Behind a small robot's hull a welded rack holds two tall cans of disinfectant. This part is its upright back. Heights are above the road.

- Hull: a flat tail wall up to 322 mm, with four M6 threads 80 mm each side of the middle, at 262 and 286 mm. Above it a lid slopes up and forward at 27°; its top face is about 328 mm high at the wall.
- Tray: its front wall, 300 to 352 mm high, is welded to the part's rear face. Side brackets carry most of the weight.
- Cans: shoulders 685 mm high, standing 17 mm behind the part; they must not topple forward.
- Emergency stop: its arm is welded on at 662 mm, in the middle. Someone may strike the button with 200 N forward, at 620 mm.
- Rain and disinfectant; 100 a year.

The blow on the stop button governs. At the top of the hull's wall it bends the plate by 200 N × 298 mm = 59.6 N m. A flat 196 mm wide and 4 mm thick sees 59,600 / 523 = 114 MPa there, so 4 mm of S355 is ample.

Higher up the sheet is cut open, so its edges are bent forward into 27 mm flanges that stiffen it. They begin at 346 mm, clear of the sloping lid. The frame is 220 mm wide over the flanges and stands in front of both cans.

A 112 mm wide loop rises to 662 mm for the arm. Its two 20 mm legs see 200 × 52 / 107 = 97 MPa. Below it the web has a 124 mm round opening in a 24 mm ring, with another opening under that.

One laser-cut blank with two parallel bends makes it all. Four 6.6 mm holes take the M6 screws, and black paint keeps off the rain.

CAD program (CadQuery, mm):

```python
"""Rack frame."""

import cadquery as cq

RACK_T, RACK_Y, RACK_Z, RACK_RING_Z, RACK_RING_R, RACK_LOOP_Z = 4, 110, (250, 568), 486, 62, 662


def plate(width, height, z, r):
    """Upright plate of the sheet's thickness with rounded corners, centred at height z."""
    return (
        cq.Workplane("YZ")
        .center(0, z)
        .rect(width, height)
        .extrude(RACK_T)
        .edges("|X")
        .fillet(r)
    )


RACK_SCREWS = [(y, z) for y in (-80, 80) for z in (262, 286)]

flat, ears = RACK_Y - 2 * RACK_T, 346

# Bent channel: back and two ears
channel = (
    cq.Workplane("XY", origin=(0, 0, ears))
    .box(27, 2 * RACK_Y, RACK_Z[1] - ears, centered=(False, True, False))
    .edges("|Z and <X")
    .fillet(2 * RACK_T)
)
inside = (
    cq.Workplane("XY", origin=(RACK_T, 0, ears))
    .box(27, 2 * (RACK_Y - RACK_T), RACK_Z[1] - ears, centered=(False, True, False))
    .edges("|Z and <X")
    .fillet(RACK_T)
)

# Screw plate below, loop above
frame = (
    channel.cut(inside)
    .union(plate(2 * flat - 8, ears - RACK_Z[0] + 10, (RACK_Z[0] + ears) / 2 + 5, 5))
    .union(plate(112, RACK_LOOP_Z - RACK_Z[1] + 30, (RACK_Z[1] + RACK_LOOP_Z) / 2 - 15, 18))
)

# Window, kept clear of the rim around the ring opening
rim = cq.Workplane("YZ").center(0, RACK_RING_Z).circle(RACK_RING_R + 24).extrude(RACK_T)
window = plate(2 * flat - 32, 78, 401, 5).cut(rim)

# Ring opening, round holes and screw holes
holes = (
    cq.Workplane("YZ")
    .pushPoints([(0, RACK_RING_Z)])
    .circle(RACK_RING_R)
    .pushPoints([(-68, 545), (68, 545)])
    .circle(7)
    .pushPoints(RACK_SCREWS)
    .circle(3.3)
    .extrude(RACK_T)
)

frame = (
    frame.cut(window)
    .cut(plate(72, RACK_LOOP_Z - RACK_Z[1] - 18, (RACK_Z[1] + RACK_LOOP_Z) / 2 - 9, 8))
    .cut(holes)
)

result = frame
```
